- Joins a vertical stage to two horizontal rails, and takes the push of the horizontal drive.
- Datum: the plate's centre, midway between the rails, seen from the front.
- Risers on the rails' blocks, 100 x 40 mm, at 250 mm up and down: M5 at ±43 mm across and ±11 mm in height. The upper one has dowels at ±12 mm.
- Drive links behind: M5 at 43 mm right, 25 mm up and 45 mm down.
- Stage in front, 52 mm wide: M4 threads at ±21 mm, at 263, 93, -77 and -247 mm; dowels 21 mm left, at 178 and -162 mm.
- Chain holders: M4 at 43 mm right, at 140, 205 and 273 mm; behind, 20 and 40 mm left at 117 mm.
- Worst load: 800 N peak sideways at a tool 484 mm below centre, against the drive 10 mm below centre.
- 10 a year.

Everything here meets on two flat, parallel faces, so it is one plate of 6061, milled on both sides, with all dowel holes in one set-up. That keeps the stage square to the rails.

At 100 x 560 mm it covers both risers with 10 mm to spare at each end. The worst moment in its plane is 800 N x 474 mm, about 380 N m. Across the row of riser screws, the weakest line, that is about 30 MPa.

The 12 mm thickness comes from screws on both sides. The M5 heads sink from the front, so the chain holder lies flat over the two at the upper right. The stage's M4 heads sink 6.5 mm from behind and keep 5.5 mm under them. The chain holders' M4 threads go right through.

Only the upper riser is dowelled, so the lower rail can find its own place. The stage's second dowel lies in a slot, which takes up the error in pitch.

The part in CadQuery (millimetres):

```python
"""Carriage plate, lying on its back: seen from the front, x runs right and y up; the origin is the centre of the rear face."""

import cadquery as cq

CELL = 40
CASTOR_H = 68
CASTOR_PLATE_T = 12
FRAME_BOTTOM = CASTOR_H + CASTOR_PLATE_T
FRAME_TOP = FRAME_BOTTOM + CELL
BAY, OPENING = 150, 370
LOW_BEAM = FRAME_TOP + OPENING
LOW_BAY = LOW_BEAM + 2 * CELL
MID_BEAM = LOW_BAY + BAY
HIGH_BAY = MID_BEAM + 3 * CELL
TOP_BEAM = HIGH_BAY + BAY
MID_Z = MID_BEAM + 1.5 * CELL
OVERRUN = 6  # past each end of the stroke, where the bumper meets; a stop from 50 mm/s takes 2.5
Z_MAX = 1164
X_LINE = 770  # height of the X screw
CARRIAGE_T = 12
EDGE = 0.5
X_RAIL_Z = (TOP_BEAM - LOW_BEAM) / 2
CARRIAGE_W = 100
CARRIAGE_L = 560
CARRIAGE_BOLT_X = 43
DOWEL_SLIP = 4.03
DOWEL_SLOT, DOWEL_SLOT_DEPTH = 1.5, 6.5  # the second dowel of a stage lies in a slot, which takes up the error in pitch
SPIGOT_L = 10
BUMPER_PROUD = 5
TRAY_TOP = 845
SUPPORT_BOLT_X, SUPPORT_BOLT_Z = 43, (920, 985, 1053)
X_BRACKET_BOLTS = (-40, -20)
X_BRACKET_DROP = 18
CLEAR = {4: 4.5, 5: 5.5}
COUNTERBORE = {4: 7.5, 5: 9.5}
X_SEAT_ACROSS = 35
X_CHAIN_RADIUS = 35
X_CHAIN_SHELF = TRAY_TOP + 2 * X_CHAIN_RADIUS
Z_SLIDER_AHEAD = 38
Z_MOUNTS, Z_DOWELS, Z_MOUNT_Y = (-180, -350, -520, -690), (-265, -605), 21
Z_ZERO = Z_MAX + SPIGOT_L + BUMPER_PROUD + OVERRUN + Z_SLIDER_AHEAD


def grid(xs, ys):
    return [(x, y) for x in xs for y in ys]


def both(v):
    return (-v, v)


def under_z_stage(points):
    return [(-w, Z_ZERO + u - MID_Z) for u, w in points]


def at_both_rails(points):
    return [(x, y + z) for z in both(X_RAIL_Z) for x, y in points]


RISERS = at_both_rails(grid(both(CARRIAGE_BOLT_X), both(11)))
RISER_DOWELS = at_both_rails(grid(both(12), [0]))
LINKS = grid([CARRIAGE_BOLT_X], [X_LINE - MID_Z + y for y in both(X_SEAT_ACROSS)])
SUPPORT = grid([SUPPORT_BOLT_X], [z - MID_Z for z in SUPPORT_BOLT_Z])
BRACKET = grid(X_BRACKET_BOLTS, [X_CHAIN_SHELF - X_BRACKET_DROP - MID_Z])
STAGE = under_z_stage(grid(Z_MOUNTS, both(Z_MOUNT_Y)))
STAGE_DOWELS = under_z_stage(grid(Z_DOWELS, [Z_MOUNT_Y]))

rear = cq.Workplane("XY")
front = cq.Workplane("XY", origin=(0, 0, CARRIAGE_T))

result = (
    cq.Workplane("XY")
    .rect(CARRIAGE_W, CARRIAGE_L)
    .extrude(CARRIAGE_T)
    .edges("|Z")
    .fillet(2)
    .faces(">Z")
    .edges()
    .chamfer(EDGE)
    # the second dowel's slot
    .copyWorkplane(front)
    .pushPoints(STAGE_DOWELS[1:])
    .slot2D(DOWEL_SLOT + DOWEL_SLIP, DOWEL_SLIP, 90)
    .cutBlind(-DOWEL_SLOT_DEPTH)
    # risers and links
    .copyWorkplane(front)
    .pushPoints(RISERS + LINKS)
    .cboreHole(CLEAR[5], COUNTERBORE[5], 5.5)
    # support and bracket, tapped M4
    .copyWorkplane(front)
    .pushPoints(SUPPORT + BRACKET)
    .hole(4)
    # dowels
    .copyWorkplane(front)
    .pushPoints(STAGE_DOWELS[:1] + RISER_DOWELS[2:])
    .cskHole(DOWEL_SLIP, DOWEL_SLIP + 2 * 0.3, 90)
    # stage, with its screws' heads in the rear face
    .copyWorkplane(rear)
    .pushPoints(STAGE)
    .circle(CLEAR[4] / 2)
    .cutBlind(CARRIAGE_T)
    .copyWorkplane(rear)
    .pushPoints(STAGE)
    .circle(COUNTERBORE[4] / 2)
    .cutBlind(6.5)
)
```
